Each pole of a 100 A busbar element ends in a plug contact of the system's 10 x 3 mm section, its tip 27 mm from the joint's middle. It enters a pair of sprung jaws whose contacts stand 2.2 mm apart at 34.5 mm, is held in a plastic wall from 54.5 to 57.5 mm with a slot of 10.3 x 3.25 mm, and carries a 25 mm² stranded conductor behind the wall, which must lie on the contact's middle plane and needs a 12 mm lap. Before it is fixed in the wall it has to pass cable ways 10.8 mm wide with its conductor attached; jointing pushes it with up to 47 N, and at 3,000 elements with eight each, 24,000 are needed a year.

Strip of copper ETP, 3 mm thick, is stamped across a carrier, then silvered for a steady contact.

The tail steps aside by 2.8 mm from 57.8 mm on, so its face lies 1.3 mm below the middle plane. Strands of 25 mm² pressed 10 mm wide are 2.5 mm thick, so their centre falls on that plane. The flat tail runs to 76 mm and has room for the 12 mm lap.

Both faces are bevelled by 0.8 mm at 10 degrees. The 1.4 mm tip enters the 2.2 mm gap, and the bevel ends at 31.5 mm, before the contacts.

The step stops the blade behind the wall. In front, a lug 0.8 mm high is staked up from each edge. It makes the blade 11.6 mm wide, so this is done after threading. The staking leaves 8.4 x 3 = 25.2 mm² at the notches, or 4 A/mm².

CAD program (build123d, mm):

```python
"""Blade. The strands are lap-welded on the tail, which is joggled to bring them onto the blade's middle plane."""

from math import radians, tan
from build123d import *

PLAY = 0.3
BLADE_X = 27
BLADE_W = 10
BLADE_T = 3
BEVEL = 0.8
BEVEL_ANGLE = 10
PLATE_X = 54.5
TUNNEL_X = 57.5
JOGGLE_X, JOGGLE, JOGGLE_ANGLE, TAIL_END = TUNNEL_X + PLAY, 2.8, 30, 76
STAKE_L, STAKE_H = 1.5, 0.8


def upright(y):
    """The plane (x, z) at y; it faces the front."""
    return Plane.XZ.offset(-y)


def bent(plane, line, thickness, radius):
    """The section of a strip that is bent along its middle line."""
    with BuildSketch(plane) as section:
        with BuildLine():
            FilletPolyline(line, radius=radius + thickness / 2)
        trace(line_width=thickness)
    return section.sketch.clean()


BLADE_LINE = [(BLADE_X, 0), (JOGGLE_X, 0), (JOGGLE_X + JOGGLE / tan(radians(JOGGLE_ANGLE)), -JOGGLE), (TAIL_END, -JOGGLE)]
staked = True

with BuildPart() as blade:
    extrude(bent(upright(0), BLADE_LINE, BLADE_T, BLADE_T), BLADE_W / 2, both=True)
    chamfer(blade.edges().filter_by(Axis.Z).group_by(Axis.X)[0], BLADE_T / 2)
    with BuildSketch(Plane.XZ):
        with Locations((BLADE_X, BLADE_T / 2)):
            Polygon((0, 0), (0, -BEVEL), (BEVEL / tan(radians(BEVEL_ANGLE)), 0), align=None)
        mirror(about=Plane.XZ)
    extrude(amount=BLADE_W, both=True, mode=Mode.SUBTRACT)
    if staked:  # a fork that slides along the blade raises a lug on each edge, to carry the jointing push
        for x, rise, mode in [(PLATE_X, STAKE_H, Mode.ADD), (PLATE_X - STAKE_L, -STAKE_H, Mode.SUBTRACT)]:
            with BuildSketch():
                with Locations((x, BLADE_W / 2)):
                    Polygon((0, 0), (0, rise), (-STAKE_L, 0), align=None)
                mirror(about=Plane.XZ)
            extrude(amount=BLADE_T / 2, both=True, mode=mode)

result = blade.part
```
